The sheet steel rear panel of an air-cooled chiller has three spare positions for connectors that this version lacks, each a 26 mm hole with two 4 mm screw holes 33 mm apart on a line through its centre. Each position needs a cover on the panel's flat inner face that stops air, dust and a 12 mm test finger, in a workshop at up to 40 °C; nothing else stands within 24 mm of the hole's centre. With three in every chiller, 9,000 are used a year.

Three holes have to be shut at each position, and one plain disc does it. The screw holes reach 33 / 2 + 2 = 18.5 mm from the centre. A disc of 42 mm reaches 21 mm, so it laps them by 2.5 mm and the large hole by 8 mm, and still stays inside the free 24 mm.

Being round, it fits whether the screw holes lie level or upright, and the fitter need not turn it.

I die-cut it from 0.25 mm black PET film and stick it on with adhesive. A film needs no screws, and can be peeled off if the position is used later.

Its weak point is a push from outside, which works against the adhesive. Whether it keeps the test finger out is still to be tested.

The model, in build123d:

```python
"""Small film."""

from build123d import *

O = Vector(0, 0, 0)
CUT = Mode.SUBTRACT
FILM_T = 0.25
SPARE_D = 26


def rods(d, places, lo, hi, mode=Mode.ADD):
    """Cylinders along the z of each place."""
    with Locations(*[(p if isinstance(p, Location) else Pos(p)) * Pos(0, 0, (lo + hi) / 2) for p in places]):
        Cylinder(d / 2, abs(hi - lo), mode=mode)


def holes(d, places, lo=-6, hi=0.5):
    rods(d, places, lo, hi, CUT)


bore = 0
outside = SPARE_D + 16
length = FILM_T

with BuildPart() as part:
    rods(outside, [O], 0, length)
    if bore:
        holes(bore, [O], 0, length)

result = part.part
```
